- Inboard half of the fixed housing round a robot vacuum's right drive wheel; the outboard half meets it at the datum plane.
- Datum: the arm's pivot axis at the motor's face. Places are (rearward, up) in mm.
- Wheel: 66 mm across, centred at (52, 0), from 1 to 17 mm inboard; it swings 29° down about the pivot.
- The arm's acetal sleeve, 27.8 to 27.9 mm across, turns 20 to 24.5 mm inboard.
- Two chassis posts end 7 mm below the axis: 18.5 mm rearward and 28.5 inboard, 94 rearward and 16 inboard.
- The outboard half has 2.9 mm holes at (−12, 19), (82, 26), (91.5, −16).
- A lever switch, 5.8 mm thick, has holes at (12.0, 23.5) and (16.2, 18.5).
- From 25 mm rearward, an air duct passes 22.7 mm inboard.
- Someone may lean on it above the wheel with 100 N; the outboard half rests on the arm there.
- 100,000 a year.

The wheel has to drop out and come back, so this is a tub that is open underneath. Its roof clears the tyre by at least 1.2 mm and falls by 0.6° from the joint, so a load from above lands at the joint, which the outboard half props. Its flat side wall ends 22 mm inboard, just clear of the duct.

PC-ABS stays stiff in walls of 1.8 to 2 mm, and acetal runs well in it. A 32 mm collar carries the bore for the sleeve out to 24.5 mm, which gives the pivot a bearing 4.5 mm long with 0.4 mm of play.

Two level ears, 3.6 mm thick, sit on the chassis posts. Their holes lie across the mould's opening, so each takes a side pin. 

Three screws from the outboard half cut their own threads in cored holes. The switch lies on the inside of the wall, held by one long screw in a boss and squared by a 1.9 mm peg.

The part in CadQuery (millimetres):

```python
"""Right wheel housing."""

from math import asin, atan2, cos, degrees, dist, radians, sin, tan
import cadquery as cq


def polar(r, angle, at=(0, 0)):
    return at[0] + r * cos(radians(angle)), at[1] + r * sin(radians(angle))


def heading(a, b):
    return degrees(atan2(b[1] - a[1], b[0] - a[0]))


THIN = 2.0
FINE = 0.6  # degrees of draft
SHUT = 4  # degrees on the edges of windows and notches, where the mould's halves meet
PILOT = {2.2: 1.8, 2.6: 2.15}  # cored holes for thread-forming screws
CLEAR = {2.9: 3.2}
BOSS = {2.2: 4.4}
CASE_COVE = 0.8
SWITCH, SWITCH_HOLES, SWITCH_TABS = (12.8, 6.5, 5.8), [(-3.25, 5), (3.25, 5)], (-5.1, 0, 5.1)
WHEEL_D = 66
ARM = 52
AXLE = (ARM, 0)
SLEEVE_R = 14.2
HORN = (4, 27)
HOUSING_Z, HOUSING_FOOT, HOUSING_BROW, HOUSING_R = 22, -20.5, -11, WHEEL_D / 2 + 3.2
HOUSING_SCREWS, HOUSING_EAR_ROOTS = [(-12, 19), (82, 26), (91.5, -16)], [(0, 14), AXLE, (0, -16)]
MODULE_EARS, EAR_Y, EAR_T = [(18.5, 28.5), (94, 16)], -7, 3.6  # x and z of the screws into the chassis
LIFT_ANGLE, LIFT_AT = 40, (-7, 19.3)  # the lift switch, with its lever's tip next to the sleeve


def rect(x0, x1, y0, y1, z=0):
    return (
        cq.Workplane("XY", origin=(0, 0, z))
        .center((x0 + x1) / 2, (y0 + y1) / 2)
        .rect(x1 - x0, y1 - y0)
    )


def hull(circles, grow=0):
    """The belt line round circles (x, y, r) that are listed anticlockwise."""
    ring = [((x, y), r + grow) for x, y, r in circles]
    ways = [
        heading(a, b) - 90 + degrees(asin((ra - rb) / dist(a, b)))
        for (a, ra), (b, rb) in zip(ring, ring[1:] + ring[:1])
    ]
    belt = cq.Workplane("XY").moveTo(*polar(ring[0][1], ways[-1], ring[0][0]))
    for k, (at, r) in enumerate(ring):
        come, go, (to, reach) = ways[k - 1], ways[k], ring[(k + 1) % len(ring)]
        belt = belt.threePointArc(polar(r, come + (go - come) % 360 / 2, at), polar(r, go, at))
        if k < len(ring) - 1:
            belt = belt.lineTo(*polar(reach, go, to))
    return belt.close()


def posts(places, d, z0, z1, draft=FINE):
    """Round bosses, d across at z0 and narrowing toward z1."""
    return (
        cq.Workplane("XY", origin=(0, 0, z0))
        .pushPoints(places)
        .circle(d / 2)
        .extrude(z1 - z0, taper=draft)
    )


def pilots(places, screw, z0, z1):
    """Cored holes for thread-forming screws that enter at z0, with a lead-in."""
    return posts(places, PILOT[screw], z0, z1).union(
        posts(places, PILOT[screw] + 0.6, z0, z0 + 0.5, 35)
    )


def moved(place, points):
    return [(place * cq.Location((x, y, 0))).toTuple()[0][:2] for x, y in points]


def mounting_ear(x0, x1, y, root, hole, tip, thick=EAR_T):
    """An ear that lies level in the robot and is so thick at its hole."""
    grow = abs(hole - root) * tan(radians(FINE))
    return rect(x0, x1, y - grow, y + thick + grow, root).extrude(tip - root, taper=FINE)


ORIGIN = [(0, 0)]
LIFT_PLACE = cq.Location((0, 0, 0), (0, 0, 1), LIFT_ANGLE - 90) * cq.Location((*LIFT_AT, 0))
HOUSING_CIRCLES = [
    (0, 0, SLEEVE_R + 2.6),
    (30, -30, 10),
    (ARM + 26.2, -30, 10),
    (*AXLE, HOUSING_R),
    (*HORN, 7.5),
]

wall = HOUSING_Z - THIN
screw, peg = moved(LIFT_PLACE, SWITCH_HOLES)
(front, front_z), (rear, rear_z) = MODULE_EARS

# A tub from the parting at z = 0 to its side wall, open underneath
part = hull(HOUSING_CIRCLES).extrude(HOUSING_Z, taper=FINE)

# Ears that run from each screw into the case's wall
for at, to in zip(HOUSING_SCREWS, HOUSING_EAR_ROOTS):
    plane = cq.Plane(origin=(*at, 0), xDir=(to[0] - at[0], to[1] - at[1], 0), normal=(0, 0, 1))
    part = part.union(
        cq.Workplane(plane).center(2.25, 0).slot2D(4.5 + 2 * 3.1, 2 * 3.1).extrude(7.6, taper=FINE)
    )

cavity = (
    hull(HOUSING_CIRCLES, -1.8)
    .extrude(wall, taper=FINE)
    .faces(">Z")
    .edges()
    .fillet(CASE_COVE)
)
brow = rect(-30, 60, -60, HOUSING_BROW).extrude(wall, taper=SHUT)
foot = (
    cq.Workplane("YZ", origin=(-40, 0, 0))
    .polyline(
        [
            (-70, 0),
            (HOUSING_FOOT - HOUSING_Z * tan(radians(SHUT)), 0),
            (HOUSING_FOOT, HOUSING_Z),
            (-70, HOUSING_Z),
        ]
    )
    .close()
    .extrude(150)
)
part = part.cut(cavity).cut(brow).cut(foot)

part = (
    part.union(posts(ORIGIN, 2 * SLEEVE_R + 3.6, HOUSING_Z, HOUSING_Z + 2.5, 0))
    .union(mounting_ear(front - 4, front + 4, EAR_Y, HOUSING_Z, front_z, front_z + 4))
    .union(mounting_ear(ARM + 35, rear + 4, EAR_Y, 0, rear_z, rear_z + 4))
    .union(posts([screw], BOSS[2.2], wall, wall + 9))
    .union(posts([peg], 1.9, wall, wall - 3, 0))
)

lead = moved(LIFT_PLACE, [(SWITCH_TABS[0] / 2, SWITCH[1] + 6.5)])
ear_holes = (
    cq.Workplane("ZX", origin=(0, EAR_Y - 0.1, 0))
    .pushPoints([(z, x) for x, z in MODULE_EARS])
    .circle(CLEAR[2.9] / 2)
    .extrude(EAR_T + 0.2)
)
part = (
    part.cut(posts(ORIGIN, 2 * SLEEVE_R - 0.1, wall - CASE_COVE, HOUSING_Z + 2.5))
    .cut(posts(lead, 7.5, wall, HOUSING_Z, 0))  # the switch's lead
    .cut(pilots([screw], 2.2, wall, wall + 7.9))
    .cut(pilots(HOUSING_SCREWS, 2.6, 0, 6.6))
    .cut(ear_holes)
)

result = part
```
